- Job: upright of a lift tower; it carries the lift's drive, guard and covers.
- Datum: lower end z = 0; tower's front face y = 0; centreline x = 0. Upper end at z = 424.
- End plates: M5 screws at (±41.5, 35) and (±41.5, 97), both ends.
- Inside the front runs a carriage 71 mm wide, from y = 28 to 69. Its 4 mm side plates pass out sideways at y = 24 to 28 over the whole stroke.
- Gearmotor: mounted from behind on a face at y = 75, axis at z = 36, pilot 22 mm, four M4 on a 32 mm square. It reaches back to y = 117.
- Belt idler: 5 mm stud at z = 409.5, adjustable by ±3.5 mm. Its neck slides in the web, 8 mm high and 5.4 mm across its flats.
- Guard: legs 106 mm apart, on M5 pins at y = 46, z = 347 and 387.
- Rear panels, 87.8 mm wide, fit inside its sides and end at y = 120. M3 screws at y = 111, z = 14, 102, 176 and 366, clear in the left wall (-x) and threaded in the right.
- Home sensor: in front of the web, two M3 at x = -33, z = 398.5 and 417.5.
- Earth: M4 screw through the web at x = -20, z = 124; behind it the lug sits on a serrated washer that bites through the coating.
- Sensor cables: through the web at x = -30, z = 381 and x = -32, z = 71.
- Load: 12 N m forward bending. Laboratory splashes. 500 a year.

The tower needs the same section over its full height, so an extrusion suits: 500 lengths of 424 mm are 212 m a year from one die. I use 6063-T6, powder coated.

The section is an H. Two 3.5 mm side walls start at y = 29, just behind the moving side plates, and leave them their slot. A 3 mm web at y = 72 to 75 separates the carriage from gearmotor and cables, and both pulleys mount on it. Under 12 N m the two walls, 91 mm deep, see only about 1.2 MPa.

Four screw ports in the section take the end plates, so no blocks or welds are needed. At the guard's pins the wall thickens to 7 mm for M5 threads.

After sawing, the web is milled for the motor's pilot and the idler's slot, and the other holes are drilled in a jig. Two 8 mm holes in the web take cable grommets.

CAD program (FreeCAD, mm):

```python
"""Tower profile."""

import math

import FreeCAD as App
import Part
from FreeCAD import Vector

DOWN, RIGHT, LEFT, BACK = Vector(0, 0, -1), Vector(1, 0, 0), Vector(-1, 0, 0), Vector(0, 1, 0)
UP = Vector(0, 0, 1)
PITCH = {3: 0.5, 4: 0.7, 5: 0.8, 6: 1.0}  # ISO 261 coarse
CLEAR = {3: 3.4, 4: 4.5, 5: 5.5, 6: 6.6}  # ISO 273 medium


def square_of(side, centre=(0, 0)):
    return [(centre[0] + a * side / 2, centre[1] + b * side / 2) for a in (-1, 1) for b in (-1, 1)]


def both_sides(*points):
    return [(side * x, y) for x, y in points for side in (-1, 1)]


PAD_Z = 64
TOWER_EARTH = (-20, 198)
HTD3 = (3, 0.38, 9, 1.2)
TENSION = 3
SENSOR_EARS = 9.5
TOWER_HALF = 48
TOWER_DEPTH = 120
PROFILE_FRONT, PROFILE_WALL, WEB_Y, WEB_T, PORT_D = 29, 3.5, 72, 3, 10
PORTS = both_sides((41.5, 35), (41.5, 97))
FOOT_T = 10
HEAD_Z = 498
PROFILE_Z = PAD_Z + FOOT_T
BEAKER_CABLE, WEB_BUSH = (-32, 145), 8
REAR_SCREW_Y = 111
REAR_SCREW_Z = (88, 176, 250, 440)
LIFT_TEETH = 18
LIFT_PULLEY_Z = 110
LIFT_BELT = 801
IDLER_Z = LIFT_PULLEY_Z + (LIFT_BELT - LIFT_TEETH * HTD3[0]) / 2
GEARBOX_SCREWS, GEARBOX_PILOT = square_of(32), 22
LIFT_SENSOR = (-33, 482)
LIFT_SENSOR_CABLE = (-30, 455)
GUARD_PIN_Y = 46
GUARD_PIN_Z = (421, 461)


def outline(corners):
    """A face with square corners (x, y, radius), rounded where the radius is not 0."""
    points = [Vector(x, y, 0) for x, y, _ in corners]
    starts, ends, arcs = [], [], []
    for i, (_, _, radius) in enumerate(corners):
        p = points[i]
        before = (points[i - 1] - p).normalize()
        after = (points[(i + 1) % len(points)] - p).normalize()
        starts.append(p + before * radius)
        ends.append(p + after * radius)
        middle = p + (before + after) * (radius * (1 - math.sqrt(0.5)))
        arcs.append(Part.Arc(starts[i], middle, ends[i]).toShape() if radius else None)
    edges = []
    for i, arc in enumerate(arcs):
        if arc:
            edges.append(arc)
        edges.append(Part.LineSegment(ends[i], starts[(i + 1) % len(starts)]).toShape())
    return Part.Face(Part.Wire(edges))


def port_holes(z, d, depth):
    """Upright cylinders in the ports, each with its seam towards the port's slot."""
    cylinders = []
    for x, y in PORTS:
        cylinder = Part.makeCylinder(d / 2, depth)
        cylinder.Placement = App.Placement(Vector(x, y, z), App.Rotation(UP, 180 if x > 0 else 0))
        cylinders.append(cylinder)
    return cylinders


def web_holes(points, d):
    return [Part.makeCylinder(d / 2, WEB_T, Vector(x, WEB_Y, z - PROFILE_Z), BACK) for x, z in points]


def side_holes(points, d, depth, ways=(LEFT, RIGHT)):
    return [
        Part.makeCylinder(d / 2, depth, Vector(way.x * TOWER_HALF, y, z - PROFILE_Z), way * -1)
        for way in ways
        for y, z in points
    ]


LIFT_MOTOR_SCREWS = [(x, LIFT_PULLEY_Z + z) for x, z in GEARBOX_SCREWS]
LIFT_SENSOR_SCREWS = [(LIFT_SENSOR[0], LIFT_SENSOR[1] + z) for z in (-SENSOR_EARS, SENSOR_EARS)]
REAR_SCREWS = [(REAR_SCREW_Y, z) for z in REAR_SCREW_Z]


def tower_section():
    """An H with lands for four screw ports and for the guard's pins."""
    inside = TOWER_HALF - PROFILE_WALL
    land = inside - 3.5
    (port_x, front_y), (_, rear_y) = PORTS[1::2]
    port_in = port_x - PORT_D / 2 + 0.3
    half = [
        (inside, WEB_Y, 1),
        (inside, GUARD_PIN_Y + 6, 1),
        (land, GUARD_PIN_Y + 6, 1),
        (land, front_y + PORT_D / 2, 1),
        (port_in, front_y + PORT_D / 2, 1),
        (port_in, front_y - PORT_D / 2, 0),
        (inside, front_y - PORT_D / 2, 0),
        (inside, PROFILE_FRONT, 0),
        (TOWER_HALF, PROFILE_FRONT, 1),
        (TOWER_HALF, TOWER_DEPTH, 1),
        (inside, TOWER_DEPTH, 1),
        (inside, rear_y + PORT_D / 2, 1),
        (port_in, rear_y + PORT_D / 2, 1),
        (port_in, rear_y - PORT_D / 2, 1),
        (inside, rear_y - PORT_D / 2, 1),
        (inside, WEB_Y + WEB_T, 1),
    ]
    return outline(half + [(-x, y, radius) for x, y, radius in reversed(half)])


def idler_slot():
    """An upright slot through the web."""
    r, reach, z = CLEAR[5] / 2, 2 * TENSION, IDLER_Z - PROFILE_Z
    a = Vector(r, WEB_Y, z - reach)
    b = Vector(r, WEB_Y, z + reach)
    c = Vector(-r, WEB_Y, z + reach)
    d = Vector(-r, WEB_Y, z - reach)
    wire = Part.Wire([
        Part.LineSegment(a, b).toShape(),
        Part.Arc(b, Vector(0, WEB_Y, z + reach + r), c).toShape(),
        Part.LineSegment(c, d).toShape(),
        Part.Arc(d, Vector(0, WEB_Y, z - reach - r), a).toShape(),
    ])
    return Part.Face(wire).extrude(BACK * WEB_T)


length = HEAD_Z - PROFILE_Z
profile = tower_section().extrude(UP * length)

port_slots = [
    Part.makeBox(PORT_D, 2, length, Vector(x - PORT_D if x > 0 else x, y - 1, 0))
    for x, y in PORTS
]
profile = profile.cut(port_slots)
profile = profile.cut(port_holes(0, 5 - PITCH[5], length))
profile = profile.cut(port_holes(length - 18, 5, 18) + port_holes(0, 5, 18))

web_cuts = web_holes([(0, LIFT_PULLEY_Z)], GEARBOX_PILOT + 0.1)
web_cuts += web_holes(LIFT_MOTOR_SCREWS + [TOWER_EARTH], CLEAR[4])
web_cuts += web_holes([LIFT_SENSOR_CABLE, BEAKER_CABLE], WEB_BUSH)
web_cuts += web_holes(LIFT_SENSOR_SCREWS, 3)
web_cuts.append(idler_slot())
profile = profile.cut(web_cuts)

side_cuts = side_holes(REAR_SCREWS, CLEAR[3], PROFILE_WALL, [LEFT])
side_cuts += side_holes(REAR_SCREWS, 3, PROFILE_WALL, [RIGHT])
side_cuts += side_holes([(GUARD_PIN_Y, z) for z in GUARD_PIN_Z], 5, PROFILE_WALL + 3.5)
profile = profile.cut(side_cuts)

result = profile
Part.show(result)
```
